This is the middle segment of the index finger on a life-size display hand that is posed by hand. Datum: the nearer pin; z runs to the fingertip.

- Nearer joint, 0 to 100°: the first segment ends in a rounded head, 12.6 mm thick and 14.8 mm wide, with a 5.0 mm slot. A 2 mm pin, 16 mm long, is fixed in it and stands out 0.6 mm on each side. Two O-rings, 4 × 2 mm, must be squeezed 0.45 mm against the slot's walls.
- Farther joint, 0 to 80°, parallel, at z = 25.5 mm: the fingertip brings a 4.6 mm tongue with O-rings that need a 5.0 mm slot, and a socket 10.1 mm thick and 13.3 mm wide. This part holds the 2 mm pin.
- The skin meets its neighbours at 14.6 × 16.2 mm and 11.6 × 14.2 mm.
- A ring of 18 mm bore must pass over it.
- Both joints stop straight and survive a brief 20 N, 47 mm from the nearer pin.
- 200 a year.

Two different joint halves and a sculpted skin make this a printed part: PA12, built on its side so that bores and ring pockets stand upright.

The nearer end is a socket with a 4.6 mm tongue, leaving 0.2 mm on each side in the slot. Each O-ring is stretched onto a 4.3 mm boss in a pocket 1.35 mm deep. With the side gap that leaves 1.55 mm for a 2 mm cord, hence the 0.45 mm squeeze. The tongue's bore is 2.4 mm, so that it runs on the pin; notches of 1.25 mm radius in the socket's rim clear the pin's ends.

On the back, the rims meet and stop the finger straight. A 20 N push puts 0.94 N m on them, about 135 N at 7 mm from the pin. Over 2 × 4.3 mm of bore that is 16 MPa.

The farther end is a slotted head with 3.9 mm of nylon on each side. Its slot is printed at 4.92 mm and milled to 5.0 mm, because the rings' squeeze depends on it. The pin's bore is drilled to 2.0 mm and grips.

CAD program (build123d, mm):

```python
"""Index finger link."""

import math
from typing import NamedTuple
from build123d import *

GAP = 0.25  # between printed faces that pass each other
SEAM = 0.1  # half of it parts the rims that meet when the finger is straight
LEAD_IN = 0.3  # at the mouth of the tongue's bore
FAR = 150  # reach of a cutter that runs right through


class Ring(NamedTuple):
    """A friction ring: an O-ring of 80 Shore A, fitted dry. It is stretched onto a boss, or else pressed into its pocket, and so stays in while the hinge is closed."""
    bore: float
    cord: float
    squeeze: float
    boss: bool = True


class Head(NamedTuple):
    """A hinge of a digit: half its thickness and width, its friction rings, and its range."""
    thick: float
    wide: float
    ring: Ring
    bend: int


class Digit(NamedTuple):
    """Lengths from pin to pin, the two outer hinges, their roll about the digit, and the three bends as posed."""
    lengths: tuple
    heads: tuple
    roll: float
    bends: tuple


END_RING = Ring(3.5, 1.8, 0.25, boss=False)
MIDDLE_RING = Ring(4, 2, 0.45)
THUMB_RING = Ring(6, 2, 0.45)
RING_GRIP, GROOVE = 0.15, 1.27  # on the radius; a groove's width in cords
DIGITS = {
    "Index finger": Digit((42, 25.5, 21.5), (Head(7.3, 8.1, MIDDLE_RING, 100), Head(5.8, 7.1, END_RING, 80)), 0, (25.5, 58, 3)),
    "Middle finger": Digit((44.5, 28, 21.5), (Head(7.5, 8.1, MIDDLE_RING, 100), Head(5.8, 7.1, END_RING, 80)), 3, (25, 0, 0)),
    "Ring finger": Digit((41, 26.5, 20), (Head(7, 7.1, MIDDLE_RING, 100), Head(5.5, 6.1, END_RING, 80)), 5, (31.5, 0, 13)),
    "Little finger": Digit((30, 20.5, 17), (Head(6.3, 7.1, MIDDLE_RING, 100), Head(5.1, 6.1, END_RING, 80)), 10, (50, 0, 0)),
    "Thumb": Digit((40, 27, 27), (Head(8.8, 9.6, THUMB_RING, 60), Head(7.1, 8.6, MIDDLE_RING, 80)), -128, (41, 22, 3)),
}
HOOD, HOOD_SIDE = 1, 0.7  # a head lies this far under the skin of the back, whose rim is a stop, and of the sides
RIM_ANGLE = 47  # the palm-side rim of a socket, from the segment's axis
NECK = 0.93  # a head's neck, as a share of the head
TONGUE = 4.6
TONGUE_PLAY = 0.2  # each side
SLOT = TONGUE + 2 * TONGUE_PLAY
TONGUE_SUNK = 0.3  # a tongue lies this far under the skin
MOUTH = 0.5  # the lead-in of an edge that a friction ring rides over
PIN_D, PIN_RUN = 2, 2.4  # a spring pin's gripping bore, and its running bore, which clears the free pin's 2.13 to 2.35
PIN_STOCK, SLOT_STOCK = 0.05, 0.08  # a gripping bore and a fork's slot are printed this much small, and then drilled or milled to size


def rad(degrees):
    return math.radians(degrees)


def toward(angle, reach):
    """A point in a segment's side view, at an angle from its axis toward the palm."""
    return -reach * math.sin(rad(angle)), reach * math.cos(rad(angle))


def between(rows, steps):
    """The rows of a loft with smooth steps between them."""
    ends = [[2 * a - b for a, b in zip(rows[0], rows[1])], *rows, [2 * a - b for a, b in zip(rows[-1], rows[-2])]]
    places = [(k, i / steps) for k in range(len(rows) - 1) for i in range(steps)] + [(len(rows) - 2, 1)]
    return [[b + t * (c - a + t * (2 * a - 5 * b + 4 * c - d + t * (3 * (b - c) + d - a))) / 2 for a, b, c, d in zip(*ends[k:k + 4])] for k, t in places]


def oval(z, x0, x1, y0, y1, full=2.1, turn=0, bow=0, slope=0, count=16):
    """Points round a section: an ellipse at a fullness of 2, turned about z, bowed toward the palm, sloping down to +y."""
    points = []
    for k in range(count):
        t = rad(135 + 360 * k / count - turn)
        size = (abs(math.cos(t)) ** full + abs(math.sin(t)) ** full) ** (-1 / full)
        u, v = size * math.cos(t), size * math.sin(t)
        p = Vector((x1 - x0) / 2 * u - bow * v * v, (y1 - y0) / 2 * v).rotate(Axis.Z, turn) + Vector((x0 + x1) / 2, (y0 + y1) / 2)
        points.append(Vector(p.X, p.Y, z - p.Y * math.tan(rad(slope))))
    return points


def lofted(sections):
    return Solid.make_loft([Wire([Edge.make_spline(s, periodic=True, parameters=list(range(len(s) + 1)))]) for s in sections])


def skin(rows, steps=3):
    return lofted([oval(*row) for row in between(rows, steps)])


def side_view(points, half=FAR, y=0):
    """A prism along y with this outline in x and z."""
    return Solid.extrude(Face(Wire.make_polygon([(x, y - half, z) for x, z in points])), (0, 2 * half, 0))


def sector(start, end, apex=0.0, half=FAR):
    """All that lies between two angles about the pin."""
    return side_view([(0, apex), *((x, z + apex) for x, z in (toward(start + (end - start) * k / 4, 45) for k in range(5)))], half)


def on_pin(radius, y0, y1):
    """A round along y."""
    return Solid.make_cylinder(radius, abs(y1 - y0), Plane((0, min(y0, y1), 0), x_dir=(0, 0, -1), z_dir=(0, 1, 0)))


def head_body(radius, wide, half=None, start=180, arc=360):
    """An ellipsoid about the pin, cut off at half to each side."""
    reach = math.degrees(math.asin(half / wide)) if half else 83
    plane = Plane((0, 0, 0), x_dir=(toward(start, 1)[0], 0, toward(start, 1)[1]), z_dir=(toward(start + 90, 1)[0], 0, toward(start + 90, 1)[1]))
    edge = Edge.make_ellipse(radius, wide, plane, start_angle=-reach, end_angle=reach)
    a, b = edge @ 0, edge @ 1
    rim = Wire([edge, *Wire.make_polygon([b, (0, b.Y, 0), (0, a.Y, 0), a], close=False).edges()])
    return Solid.revolve(Face(rim), arc, Axis((0, 0, 0), (0, -1, 0)))


def bore(place, radius, depth, clear=0.1):
    """A hole with a lead-in, into a face that looks along the place's z."""
    with BuildPart() as part:
        with BuildSketch(Plane.XZ):
            Polygon((0, clear), (0, -depth), (radius, -depth), (radius, -LEAD_IN), (radius + LEAD_IN, 0), (radius + LEAD_IN, clear), align=None)
        revolve(axis=Axis.Z)
    return part.part.moved(place)


def ring_pocket(ring):
    """Inner radius, outer radius and depth of the pocket of a ring that is squeezed along its axis."""
    inner = (ring.bore / 2 + RING_GRIP) * ring.boss
    return inner, inner + GROOVE * ring.cord if ring.boss else ring.bore / 2 + ring.cord - RING_GRIP, ring.cord - ring.squeeze - TONGUE_PLAY


def tongue_bores(pin_bore, ring, face):
    """A pocket for a friction ring in each side of a tongue, and the running bore."""
    inner, outer, depth = ring_pocket(ring)
    pockets = [on_pin(outer, side * (face - depth), side * (face + 0.1)) for side in (-1, 1)]
    if ring.boss:
        pockets = [pocket - on_pin(inner, -FAR, FAR) for pocket in pockets]
    return [*pockets, bore(Pos(0, face if ring.boss else face - depth, 0) * Rot(-90, 0, 0), pin_bore / 2, 2 * face + 0.1)]


def neck(head, grow, angle):
    """The neck under a head, lying at an angle from the axis."""
    with BuildPart() as part:
        with BuildSketch(Plane.XY.rotated((0, -angle, 0))):
            Ellipse(NECK * (head.thick - HOOD) + grow, NECK * (head.wide - HOOD_SIDE) + grow, rotation=180)
        extrude(amount=1.9 * head.thick)
    return part.part


def with_fork(body, head, place, square_notch=None):
    """A segment's far end: a slotted head, with the skin cut back from it in a V."""
    r, w, slot = head.thick - HOOD, head.wide - HOOD_SIDE, (SLOT - SLOT_STOCK) / 2
    with BuildPart() as notch:
        with BuildSketch(Plane.YZ):
            if square_notch:
                RectangleRounded(2 * slot - 0.02, 2 * square_notch[0], square_notch[1])
            else:
                SlotOverall(1.25 * r, 2 * slot - 0.02, rotation=90)
        extrude(amount=2 * head.thick)
    with BuildPart() as mouth:
        with BuildSketch():
            edge = r * math.sqrt(1 - (slot / w) ** 2) - MOUTH
            Polygon((1 - edge, 1 - slot), (1 - edge, slot - 1), (-edge - 2, slot + 2), (-edge - 2, -slot - 2), align=None)
        revolve(axis=Axis.Y, revolution_arc=180)
    with BuildPart() as part:
        add(body)
        with Locations(place):
            add(sector(-90, RIM_ANGLE + head.bend), mode=Mode.SUBTRACT)
            add(head_body(r, w) - mouth.part)
            add(neck(head, 0, 180))
            add(head_body(head.thick - TONGUE_SUNK + GAP, head.wide - TONGUE_SUNK + GAP, slot), mode=Mode.SUBTRACT)
            add(notch.part, mode=Mode.SUBTRACT)
            add(on_pin((PIN_D - PIN_STOCK) / 2, -2 * w, 2 * w), mode=Mode.SUBTRACT)
    return part.part


def with_tongue(body, head, arch=None):
    """A segment's near end: a socket over the head before it, and a tongue with two ring pockets."""
    r, w = head.thick - HOOD, head.wide - HOOD_SIDE
    with BuildPart() as part:
        add(body)
        add(sector(RIM_ANGLE, 270, SEAM / 2), mode=Mode.SUBTRACT)
        add(head_body(r + GAP, w + GAP), mode=Mode.SUBTRACT)
        add(neck(head, GAP, 180 - head.bend), mode=Mode.SUBTRACT)
        add(on_pin(PIN_D / 2 + GAP, -2 * w, 2 * w), mode=Mode.SUBTRACT)
        if arch:
            start, end, rise = arch
            radius = ((end - start) ** 2 / 4 + rise ** 2) / (2 * rise)
            add(on_pin(radius, -2 * w, 2 * w).moved(Pos((start + end) / 2, 0, rise - radius)), mode=Mode.SUBTRACT)
        add(head_body(head.thick - TONGUE_SUNK, head.wide - TONGUE_SUNK, TONGUE / 2, start=110))
        add(tongue_bores(PIN_RUN, head.ring, TONGUE / 2), mode=Mode.SUBTRACT)
    return part.part


def row(z, pad, back, wide, full=2.1, turn=0):
    return z, -pad, back, -wide, wide, full, turn


name = "Index finger"
arch = None
square_notch = None

length, (near, far) = DIGITS[name].lengths[1], DIGITS[name].heads
t0, t1, w0, w1 = near.thick, far.thick, near.wide, far.wide
rows = [row(-1, t0, t0, w0), row(0.23 * length, t0, 0.97 * t0, w0), row(0.5 * length, 0.55 * (t0 + t1), 0.48 * (t0 + t1), 0.5 * (w0 + w1)),
        row(0.77 * length, 1.08 * t1, t1, w1), row(length + 1, t1, t1, w1)]

result = with_fork(with_tongue(skin(rows), near, arch), far, Pos(0, 0, length), square_notch)
```
